The door of a gun cabinet turns on two hidden upright pins, one at the top and one at the bottom. Each must draw back from inside the open cabinet, so that the door can be lifted off. Heights are from the closed end of the fixed bore, along the axis.
- Fixed block: 12 mm bore, from 0 to 28 mm.
- Thrust washer at the lower pin, which carries the door's weight: 28 to 30 mm. At the upper pin this is an open gap.
- Door sleeve: 12 mm bore, from 30 to 78 mm, with a radial M5 set screw at 69 mm.
- Beyond the sleeve, at least 60 mm is free.
- Sideways load: about 1.5 kN per pin, when the open door is forced against its stops.
- The door swings 90°, a few times a week for twenty years, in a room that may be damp.
- Two per cabinet, 4,000 a year.

Strength isn't the difficulty: 1.5 kN over 110 mm² is 14 MPa in shear. What matters is that the pin fits well, stays put and comes out again.

I turn it from C45 to 11.85 mm, for 0.15 mm of play in the bores, and make it 90 mm long. Standing 1 mm off the closed end, it fills 27 mm of the block and the whole sleeve, and 13 mm sticks out at the far end to take hold of. Drawn back by 30 mm, it is clear of block and washer.

A groove 6 mm wide and 9 mm in diameter, centred 68 mm from the inner end, takes the set screw. The screw stands in the groove, so the pin can't creep out even if the screw works a little loose. Both ends have 1 mm chamfers to find the bores. The pin is zinc plated, with the plating kept off its fits. There the steel is bare, so pin and bores are greased at assembly, or damp would rust the pin fast.

The model, in OpenSCAD:

```openscad
// Pivot pin. Slides from inside through the door's sleeve into the block; the set screw stands in its groove.
//
// z = 0 is the pin's inner end, which stands 1 mm off the closed end of the fixed bore.

$fn = 96;
eps = 0.01;

SKIN = 3;
PIVOT_D = 12;
PIVOT_L = 90;
PIVOT_PLAY = 0.15;
// the lower pin's end and its set screw, from the cabinet's underside, which is 3 below the bore's closed end
PIVOT_Z = SKIN + 1;
SET_SCREW_Z = 72;
PIVOT_GROOVE = [9, 6];  // diameter, width
CHAMFER = 1;

module ring(outside, bore, length) {
    difference() {
        cylinder(d = outside, h = length);
        translate([0, 0, -eps])
            cylinder(d = bore, h = length + 2 * eps);
    }
}

module pin() {
    r = (PIVOT_D - PIVOT_PLAY) / 2;
    difference() {
        rotate_extrude()
            polygon([
                [0, 0],
                [r - CHAMFER, 0],
                [r, CHAMFER],
                [r, PIVOT_L - CHAMFER],
                [r - CHAMFER, PIVOT_L],
                [0, PIVOT_L]
            ]);
        translate([0, 0, SET_SCREW_Z - PIVOT_Z - PIVOT_GROOVE[1] / 2])
            ring(PIVOT_D, PIVOT_GROOVE[0], PIVOT_GROOVE[1]);
    }
}

pin();
```
